Carries one side of an electric van's traction battery below the floor frame.

- Datum: the battery's upright side face, y 0, with y outward and z up from the road; x along the van from the battery's front end.
- The battery's side is an aluminium tube, 1,800 mm long, from z 205 to z 385. The hanger stays on it for good.
- On the van, a steel bar 40 mm wide is centred at y 100, with its underside at z 388. It has M10 threads at x 100, 500, 900, 1,300 and 1,700.
- Bolts are driven from below; the battery is lowered off for service, past parts of the van's side that start at y 125.
- Load: half of a 560 kg battery, threefold on bad roads, so 8.2 kN.
- One design for left and right.
- Wet, salt, stones.
- 4,000 a year.

The load has to step sideways by 100 mm, from an upright wall to bolts under a bar. An angle section does this in one piece: 120 mm across, 60 mm down the battery's side, 8 mm thick. 6063-T6 welds to the aluminium tube and adds no steel joint in the wet there.

The bumped load bends the flat leg with 8.2 kN × 92 mm = 0.75 kN m. Each of the three inner bolts spreads its share over about 200 mm of the leg, and each outer one, close to an end, over about 150 mm. So 900 mm carries it, at 79 MPa. The alloy yields near 170 MPa, but only near 65 MPa beside a weld, so the spare strength is needed and no weld may run along the bend.

The angle is sawn to length and drilled with five 11 mm holes, 400 mm apart and 50 mm from each end. This pattern is symmetric, so the same piece turned round fits the other side. The upright leg overlaps the tube by 57 mm, enough for a weld along its lower edge. That edge lies 52 mm below the flat leg, beyond the 30 mm or so that the weld's heat softens.

The part in CadQuery (millimetres):

```python
"""Battery hanger, drawn upside down: z 0 is the face that meets the van's bar, 388 above the road, and z runs down.

x starts at one end of the angle, 50 from the battery's end; y is the brief's. SILL_Y and PACK_HALF are measured from the van's middle, HANGER_FROM and HANGER_BOLTS from its front axle."""

import cadquery as cq

SILL_Y = 800
PACK_HALF = 700
HANGER = (120, 60, 8)
HANGER_FROM = 650
HANGER_LONG = 1700
HANGER_BOLTS = range(700, 2301, 400)


def make_battery_hanger():
    wide, high, wall = HANGER
    holes = (
        cq.Workplane("XY")
        .pushPoints([(x - HANGER_FROM, SILL_Y - PACK_HALF) for x in HANGER_BOLTS])
        .circle(11 / 2)
        .extrude(wall)
    )
    return (
        cq.Workplane("YZ")
        .polyline([(0, 0), (wide, 0), (wide, wall), (wall, wall), (wall, high), (0, high)])
        .close()
        .extrude(HANGER_LONG)
        .cut(holes)
    )


result = make_battery_hanger()
```
